Bonded into a drone's foam hatch, this part guides the stem of a quarter-turn latch and stops it at shut and open; two per aircraft make 200 a year. With the stem's axis and the top of the rim under the hatch as datum, the stem is 7 mm across, the rim is 4 mm thick with its edge 6 mm outward of the axis, and a cam 4 mm thick turns directly below the rim's underside. The cam's tail, 4 mm wide and 10.5 mm long, points inward when shut and a quarter turn anticlockwise from there, seen from above, when open. A seat in the hatch's underside, 2.5 mm deep from the datum and 21.6 mm wide along the rim, takes a flange; the hatch's gasket begins 9.2 mm outward of the axis. The hatch's hole narrows from 12.2 mm at the datum to 11.7 mm near its top, and the knob's collar turns 13.7 mm above the datum on an O-ring of 2 mm cord that wants squeezing to 1.6; a hand may apply 0.5 N m, and the outside air is at 200 °C.

Tube, flange and stops would all draw from a plain two-part mould with a pin for the bore, but 200 a year don't pay for one. So I print the part in heat-resistant resin.

The tube is 11 mm outside with a 7.3 mm bore, and ends 12.1 mm above the rim, which leaves the O-ring its 1.6 mm. A flange 2.5 mm thick spreads the bond over the foam. It reaches 8.5 mm outward, 2.5 mm over the rim, so the cam clamps the rim against resin and not against foam.

Two legs hang down beside the cam and catch its tail 90° apart. At the tail's outer part 0.5 N m is about 60 N. Webs above the cam shorten each leg's free length to 3.8 mm, so the thinner one sees 60 x 3.8 / 8.8 = 26 MPa at its root. That should be tried on warm samples.

The part in build123d (millimetres):

```python
"""Latch body. High-temperature resin, bonded into the hatch. The cam grips the rim against its flange. The top of the rim lies on z = 111, the stem's axis is z, and +x points outward."""

from build123d import *

GAP = 0.3  # between webs and cam
HATCH_SEAT = 111
SCOOP_FLOOR = 126
RIM_T = 4
RIM_Z = HATCH_SEAT - RIM_T
LATCH_TUBE_D = 11
LATCH_STEM_D = 7
LATCH_FLANGE = 8.5
LATCH_FLANGE_T = 2.5
KNOB_COLLAR = 1.5
CAM_T = 4
CAM_TAIL = (10.5, 4)
CAM_Z = RIM_Z - CAM_T
ORING_GLAND = 1.6
ON_FLOOR = (Align.CENTER, Align.CENTER, Align.MIN)


def pad(x0, x1, y0, y1, radius):
    with BuildSketch() as outline:
        with Locations(((x0 + x1) / 2, (y0 + y1) / 2)):
            RectangleRounded(x1 - x0, y1 - y0, radius)
    return outline.sketch


def block(x0, x1, y0, y1, z0, z1):
    return Solid.make_box(x1 - x0, y1 - y0, z1 - z0, Plane((x0, y0, z0)))


KNOB_Z = SCOOP_FLOOR + 0.2
LATCH_TOP = KNOB_Z - KNOB_COLLAR - ORING_GLAND

reach, half, hub = CAM_TAIL[0], CAM_TAIL[1] / 2, LATCH_TUBE_D / 2
with BuildPart() as body:
    extrude(Pos(0, 0, HATCH_SEAT) * pad(-reach, LATCH_FLANGE, -reach, reach, 2), LATCH_FLANGE_T, dir=(0, 0, 1))
    with Locations((0, 0, RIM_Z)):
        Cylinder(hub, LATCH_TOP - RIM_Z, align=ON_FLOOR)
    add(block(-reach, -hub - 0.7, half, half + 4.5, CAM_Z + 0.5, HATCH_SEAT))  # stops for the cam's tail: shut
    add(block(half, hub, -reach, -hub - 0.7, CAM_Z + 0.5, HATCH_SEAT))  # and open
    add([block(-reach, 0, half, half + 4.5, RIM_Z + GAP, HATCH_SEAT), block(half, hub - 0.5, -reach, 0, RIM_Z + GAP, HATCH_SEAT)])  # webs that brace them
    with Locations((0, 0, LATCH_TOP)):
        Hole(LATCH_STEM_D / 2 + 0.15)

result = body.part
```
